- Bottom of the outer casing of a built-in gas fireplace. It ties the casing walls together and carries the firebox.
- Datum: face plane, centreline and building floor.
- Side walls, 0.9 mm sheet: outer faces 573 mm from the centreline as far as 181 mm behind the face, then tapering in at 15 degrees.
- Back wall: outer face 609 mm behind the face.
- All walls end 1.8 mm above the building floor. Their fixing points are 8 mm up: on each side 60 and 377 mm behind the face, on the back at 0 and ±380 mm.
- The face's bottom sill reaches 26 mm behind the face at floor level.
- Two firebox legs stand on it. Their feet are 48 mm wide, centred 345 mm either side. Together they bring at most 1,060 N.
- A bracket for the air-shutter arms also stands on it, from 28 to 136 mm behind the face, on two feet 18 mm wide, centred 119 mm either side.
- It lies on a timber floor, under a firebox 95 mm up.
- 1,200 a year.

The building floor carries the weight, so this piece mainly has to locate walls and legs. Galvanised DX51D sheet of 0.91 mm does that, and the legs can be welded straight to it. It is laser cut and bent.

Five edges turn up 15 mm: two along each side, following the 15 degree taper, and one at the back. These flanges stand outside the walls, so the walls drop in and are located before any screw is driven. Seven 4.8 mm clearance holes, 8 mm up, match the walls' fixing points.

The front edge is plain and starts 28 mm behind the face, 2 mm clear of the sill. Each flange stops 2.7 mm short of its corners, so the bends don't run into each other and no corner needs welding. The flanges on the tapered edges also have slanted ends.

The part in FreeCAD (millimetres):

```python
"""Casing floor."""

from math import cos, radians, sin, tan
import FreeCAD as App
import Part
from FreeCAD import Vector

THIN = 0.91
CLEAR = 4.8
FLANGE, SCREW_EDGE = 15, 8
DEPTH, CASE_HALF, KINK, TAPER = 610, 573, 181, 15
CASE_BACK = DEPTH - THIN
FLOOR_FRONT = 28
PAN_SCREW_X, PAN_SCREW_Y, FLANGE_SLANTS = (-380, 0, 380), (60, 377), (40, 12)
UP = Vector(0, 0, 1)
RIGHT = Vector(1, 0, 0)
SLOPE = tan(radians(TAPER))
OUT = Vector(cos(radians(TAPER)), sin(radians(TAPER)), 0)


def on_side(y, z, out=0):
    """Seat on the casing's right side."""
    way = OUT if y > KINK else RIGHT
    where = Vector(CASE_HALF - max(y - KINK, 0) * SLOPE, y, z) + way * out
    return where, way


def flange(a, b, t, height, slants=None):
    """Flange on the edge from a to b of a plate that lies to its left, open at both corners."""
    gap = 3 * t
    along, end = (b - a).normalize(), (b - a).Length - gap
    out = along.cross(UP)

    def at(s, x, z):
        return a + along * s + out * x + UP * z

    def line(p, q):
        return Part.LineSegment(at(gap, *p), at(gap, *q)).toShape()

    def bend(p, r, q):
        middle = (-2 * t + r * cos(radians(45)), 2 * t - r * sin(radians(45)))
        return Part.Arc(at(gap, *p), at(gap, *middle), at(gap, *q)).toShape()

    profile = Part.Wire([
        line((-gap, 0), (-2 * t, 0)),
        bend((-2 * t, 0), 2 * t, (0, 2 * t)),
        line((0, 2 * t), (0, height)),
        line((0, height), (-t, height)),
        line((-t, height), (-t, 2 * t)),
        bend((-t, 2 * t), t, (-2 * t, t)),
        line((-2 * t, t), (-gap, t)),
        line((-gap, t), (-gap, 0)),
    ])
    body = Part.Face(profile).extrude(along * (end - gap))
    if slants:
        corners = [(gap, 0), (end, 0), (end, gap), (end - slants[1], height), (gap + slants[0], height), (gap, gap)]
        points = [at(s, 0, z) for s, z in corners]
        outline = Part.Face(Part.makePolygon(points + points[:1])).extrude(out * -gap)
        body = body.common(outline)
    return body


def casing_plan(out, front):
    """Corners of a plan that lies so far outside the casing's sides and back."""
    half, kink, back = CASE_HALF + out, KINK + out * tan(radians(TAPER / 2)), CASE_BACK + out
    right = [(half, front), (half, kink), (half - (back - kink) * SLOPE, back)]
    return [Vector(x, y, 0) for x, y in right + [(-x, y) for x, y in right[::-1]]]


def casing_pan(front):
    rim = casing_plan(THIN, front)
    plan = casing_plan(-THIN, front)
    pan = Part.Face(Part.makePolygon(plan + plan[:1])).extrude(UP * THIN)
    flanges = [
        flange(a, b, THIN, FLANGE, slants)
        for a, b, slants in zip(rim, rim[1:], (None, FLANGE_SLANTS, None, FLANGE_SLANTS[::-1], None))
    ]
    return pan.multiFuse(flanges).removeSplitter()


floor = casing_pan(FLOOR_FRONT)

for y in PAN_SCREW_Y:
    where, way = on_side(y, SCREW_EDGE, THIN)
    hole = Part.makeCylinder(CLEAR / 2, 10, where - way * 5, way)
    floor = floor.cut(hole).cut(hole.mirror(Vector(0, 0, 0), RIGHT))

back_holes = [
    Part.makeCylinder(CLEAR / 2, 10, Vector(x, DEPTH - 5, SCREW_EDGE), Vector(0, 1, 0))
    for x in PAN_SCREW_X
]

result = floor.cut(Part.makeCompound(back_holes))
Part.show(result)
```
